End housing of a linear module; it holds the sliding idler. Datum: x from the face against the base, y from the centreline, z from the mounting face. Base and end cover are 65 wide; the top is at z = 52.

- Base: M4 threads at y = ±27, z = 5 and 19; 3 mm dowels stand out 5 mm at y = ±26, z = 26.5.
- Belt runs: y = ±11 to ±13.5, z = 31.5 to 46.5.
- Idler carrier: 26 long, 44.8 wide, 29.8 high, long edges chamfered 6, underside z = 19. Its centre moves from x = 20 to 26. It enters from the outer end. Two M4 screws, 13 apart at z = 32.5, lock it from −y, heads flush.
- End cover at x = 40: M3 at y = ±26, z = 12 and 45.
- Dust strip, 30 wide, laps on 10.5 mm, underside z = 51.8; M3 at x = 5, y = ±7.5.
- Buffer: M4 stud at z = 36, 1 kN.

1,000 a year.

The carrier has to slide without tipping, so its room is the piece's main feature: 45 x 30 mm, open at the outer end, with 0.2 mm of play in width and height. The corners have R5.5, which a cutter of 10 mm can reach at 34 mm depth and which the carrier's chamfers clear.

I mill it from 6061-T6. At 1,000 a year a casting tool would pay back slowly, and the room would need milling anyway.

The side walls are 10 mm thick and take the M4 screws along the housing. On the −y side a recess 6 mm deep sinks the locking heads, and a 4.5 mm slot lets the screws travel 6 mm with the carrier.

The inner wall is 6 mm thick, with two upright slots for the belt. The buffer pushes on the 20 mm web between them: 1,000 × 30/4 over (20 − 4) × 6²/6 gives about 78 MPa. A pocket from below takes out weight and leaves 3 mm under the room.

The model, in FreeCAD:

```python
"""Idler housing. From the face that meets the base."""

import FreeCAD as App
import Part
from FreeCAD import Vector

WIDTH = 65
HEIGHT = 52
EDGE_R = 3
DRIVE_L = 78
BODY_L = 694
IDLER_L = 40
IDLER_FACE_X = DRIVE_L + BODY_L
MOTOR_X = 30
LEAD_IN = 0.5
PITCH = {3: 0.5, 4: 0.7, 5: 0.8}  # ISO metric coarse
CLEAR = {3: 3.4, 4: 4.5}
TIES = [(y, z) for y in (-27, 27) for z in (5, 19)]  # M4 from the housing into the base
TIE_GRIP = 16
TIE_BORE = 8
DOWELS, DOWEL_D, DOWEL_L, DOWEL_IN, DOWEL_PLAY = [(-26, 26.5), (26, 26.5)], 3, 12, 7, 0.02
STRIP_L, STRIP_W, STRIP_R = 715, 30, 1.5
RECESS = 0.2
STRIP_PLAY = 0.3
STRIP_Z = HEIGHT - RECESS
STRIP_SCREW_IN, STRIP_SCREW_Y, STRIP_SCREW_DEEP = 5, 7.5, 6
BELT_Z = 39
CENTRES = 765
IDLER_X = MOTOR_X + CENTRES
WINDOW_Y, WINDOW_W, WINDOW_H = 12.5, 5, 19  # the belt's ways through the inner wall
BUMPER_Z = 36
STUD_DEEP = 7.5
FRONT_WALL, ROOM_W, ROOM_Z, ROOM_TOP, ROOM_R = 6, 45, 19, 49, 5.5
CELLAR_L, CELLAR_W, CELLAR_H, CELLAR_R = 32, 38, 16, 5.5
TENSION_TRAVEL, TENSION_MID = 6, IDLER_X - IDLER_FACE_X  # the idler's travel, and its middle from the housing's face
LOCK_XS, LOCK_Z, LOCK_RECESS_W, LOCK_SUNK = (-6.5, 6.5), 32.5, 11, 6  # reached from -y while the axis is bolted down
END_SCREWS, END_SCREW_DEEP = [(y, z) for y in (-26, 26) for z in (12, 45)], 8
UP = Vector(0, 0, 1)
RIGHT = Vector(1, 0, 0)
LEFT = Vector(-1, 0, 0)


def facing(way, *points):
    """A place at each point, with its z axis along way."""
    return [App.Placement(Vector(*point), App.Rotation(UP, way)) for point in points]


def turned(*outline):
    """A solid of revolution about z through (radius, z) corners."""
    points = [Vector(r, 0, z) for r, z in outline]
    face = Part.Face(Part.makePolygon(points + points[:1]))
    return face.revolve(Vector(0, 0, 0), UP, 360)


def rounded(box, way, radius):
    """The box with its four edges along way rounded."""
    edges = [e for e in box.Edges if abs(e.tangentAt(e.FirstParameter).dot(way)) > 0.99]
    return box.makeFillet(radius, edges)


def slot(a, b, width, depth):
    """A slot with its end centres at a and b, extruded along the vector depth."""
    end = (b - a).normalize() * (width / 2)
    side = (b - a).cross(depth).normalize() * (width / 2)
    outline = Part.Wire([
        Part.LineSegment(a + side, b + side).toShape(),
        Part.Arc(b + side, b + end, b - side).toShape(),
        Part.LineSegment(b - side, a - side).toShape(),
        Part.Arc(a - side, a - end, a + side).toShape(),
    ])
    return Part.Face(outline).extrude(depth)


def tap_drill_depth(d, depth):
    return depth + 2 * PITCH[d]


def tapped_hole(d, depth):
    """A blind metric thread below z = 0, with its deeper tapping hole."""
    core, floor = (d - PITCH[d]) / 2, -tap_drill_depth(d, depth)
    return turned((0, 0), (d / 2, 0), (d / 2, -depth), (core, -depth), (core, floor), (0, floor - 0.6 * core))


def reamed_hole(d, depth):
    """A blind reamed hole below z = 0, with a lead-in and the drill's point."""
    core = d / 2 - 0.1
    return turned((0, 0), (d / 2 + 0.3, 0), (d / 2, -0.3), (d / 2, -depth), (core, -depth), (core, -depth - 1), (0, -depth - 1 - 0.6 * core))


def cut(body, feature, places):
    """Subtracts a feature at each place from the body."""
    for place in places:
        body = body.cut(feature.transformed(place.toMatrix()))
    return body


def body_face_features(body, length, wall):
    """What the housing has where it meets the base: the face is at x = 0, and the housing lies toward +x."""
    recess_l, recess_w = STRIP_L - BODY_L + 2 * STRIP_PLAY, STRIP_W + 2 * STRIP_PLAY
    recess = Part.makeBox(recess_l, recess_w, RECESS, Vector(-recess_l / 2, -recess_w / 2, STRIP_Z))
    body = body.cut(rounded(recess, UP, STRIP_R + STRIP_PLAY))
    reach = (WINDOW_H - WINDOW_W) / 2
    for y in (-WINDOW_Y, WINDOW_Y):
        body = body.cut(slot(Vector(0, y, BELT_Z - reach), Vector(0, y, BELT_Z + reach), WINDOW_W, Vector(wall, 0, 0)))
    body = cut(body, tapped_hole(3, STRIP_SCREW_DEEP), facing(UP, *[(STRIP_SCREW_IN, y, STRIP_Z) for y in (-STRIP_SCREW_Y, STRIP_SCREW_Y)]))
    body = cut(body, reamed_hole(DOWEL_D + DOWEL_PLAY, DOWEL_L - DOWEL_IN + 1), facing(LEFT, *[(0, y, z) for y, z in DOWELS]))
    body = cut(body, tapped_hole(4, STUD_DEEP), facing(LEFT, (0, 0, BUMPER_Z)))
    tie = turned((0, 0), (CLEAR[4] / 2, 0), (CLEAR[4] / 2, -TIE_GRIP), (TIE_BORE / 2, -TIE_GRIP), (TIE_BORE / 2, -length), (0, -length))
    return cut(body, tie, facing(LEFT, *[(0, y, z) for y, z in TIES]))


housing = Part.makeBox(IDLER_L, WIDTH, HEIGHT, Vector(0, -WIDTH / 2, 0))
top_edges = [
    e for e in housing.Edges
    if abs(e.CenterOfMass.x - IDLER_L / 2) < 0.01
    and abs(abs(e.CenterOfMass.y) - WIDTH / 2) < 0.01
    and abs(e.CenterOfMass.z - HEIGHT) < 0.01
]
housing = housing.makeFillet(EDGE_R, top_edges)

# the idler's room
room = Part.makeBox(IDLER_L, ROOM_W, ROOM_TOP - ROOM_Z, Vector(FRONT_WALL, -ROOM_W / 2, ROOM_Z))
housing = housing.cut(rounded(room, RIGHT, ROOM_R))
mouth = [
    e for e in housing.Edges
    if abs(e.CenterOfMass.x - IDLER_L) < 0.01
    and abs(e.CenterOfMass.y) < ROOM_W / 2 + 0.01
    and ROOM_Z - 0.01 < e.CenterOfMass.z < ROOM_TOP + 0.01
]
housing = housing.makeChamfer(LEAD_IN, mouth)

# lightening pocket
cellar = Part.makeBox(CELLAR_L, CELLAR_W, CELLAR_H, Vector((IDLER_L - CELLAR_L) / 2, -CELLAR_W / 2, 0))
housing = housing.cut(rounded(cellar, UP, CELLAR_R))

# recess and slot for the locking screws
reach = (LOCK_XS[1] - LOCK_XS[0] + TENSION_TRAVEL) / 2
for width, depth in ((LOCK_RECESS_W, LOCK_SUNK), (CLEAR[4], (WIDTH - ROOM_W) / 2)):
    start = Vector(TENSION_MID - reach, -WIDTH / 2, LOCK_Z)
    end = Vector(TENSION_MID + reach, -WIDTH / 2, LOCK_Z)
    housing = housing.cut(slot(start, end, width, Vector(0, depth, 0)))

housing = cut(housing, tapped_hole(3, END_SCREW_DEEP), facing(RIGHT, *[(IDLER_L, y, z) for y, z in END_SCREWS]))
housing = body_face_features(housing, IDLER_L, FRONT_WALL)

result = housing.removeSplitter()
Part.show(result)
```
